- Holds a 12 g camera on a racing quadcopter and lets the pilot set its tilt by hand.
- Datum: the deck's upper face, midway between the two deck screws.
- Deck screws: M3 at x = ±8 mm, with heads 5.7 mm wide.
- The camera has flat pads 26 mm apart. Its tilt axis runs across, 24 mm above the deck and 1 mm ahead of the datum.
- An M2 screw with a 5 mm wave washer enters each pad from outside and must clamp it, so that friction keeps the angle.
- A plate lies 35 mm above the deck.
- Crash: about 100 g in any direction, or 12 N at the axis.
- 2,000 a year.

Friction tilt needs two ears that give a little sideways and return, so the bracket is a U bent from 1.5 mm S355 strip, 8.5 mm wide. Aluminium soft enough to bend this tightly would save a few grams but takes a set at a lower load.

If one ear takes the whole 12 N sideways, its foot sees 12 x 22.5 / (8.5 x 1.5² / 6) = 85 MPa, well below the steel's 355.

The ears stand 26 mm apart inside, the same as the pads, so the screws close them without much bending. They end 28.25 mm above the deck in rounded tips, clear of the plate overhead. The 2.2 mm pivot holes sit 1 mm ahead of the strip's middle, as the axis asks.

Bends have a 1.5 mm inside radius, equal to the thickness. That leaves 0.65 mm between each deck screw's head and the start of the bend. Laser cutting and two bends over a mandrel need little tooling.

CAD program (CadQuery, mm):

```python
"""Camera bracket."""

import cadquery as cq

PLATE_T, ARM_T = 2, 4
M3_CLEAR = 3.2
STRAP_T = 1
BATTERY = (35, 75, 28)
BATTERY_PAD = (34, 72, 6)
LOWER_Z = STRAP_T + BATTERY[2] + BATTERY_PAD[2]
ARM_Z = LOWER_Z + PLATE_T
ARM_TOP = ARM_Z + ARM_T
DECK_Z = ARM_TOP + PLATE_T
CAMERA_AT = (0, -24.6, DECK_Z + 24)
PIVOT_W = 26
BRACKET_T, BRACKET_W, BRACKET_Y, BRACKET_BEND, BRACKET_HOLE_X, PIVOT_HOLE = 1.5, 8.5, -23.6, 1.5, 8, 2.2


def rounded(width, height, radius):
    """A block standing on z = 0, its two lower edges along y rounded."""
    return (
        cq.Workplane("XY")
        .box(width, BRACKET_W, height, centered=(True, True, False))
        .edges("|Y and <Z")
        .fillet(radius)
    )


half, pivot = PIVOT_W / 2, (CAMERA_AT[1] - BRACKET_Y, CAMERA_AT[2] - DECK_Z)
height = pivot[1] + BRACKET_W / 2

screw_holes = (
    cq.Workplane("XY")
    .pushPoints([(-BRACKET_HOLE_X, 0), (BRACKET_HOLE_X, 0)])
    .circle(M3_CLEAR / 2)
    .extrude(BRACKET_T, both=True)
)
pivot_hole = cq.Workplane("YZ").moveTo(*pivot).circle(PIVOT_HOLE / 2).extrude(PIVOT_W, both=True)

bracket = (
    rounded(2 * (half + BRACKET_T), height, BRACKET_BEND + BRACKET_T)
    .cut(rounded(2 * half, height - BRACKET_T, BRACKET_BEND).translate((0, 0, BRACKET_T)))
    .edges("|X and >Z")
    .fillet(BRACKET_W / 2 - 0.25)
    .cut(screw_holes)
    .cut(pivot_hole)
)

result = bracket
```
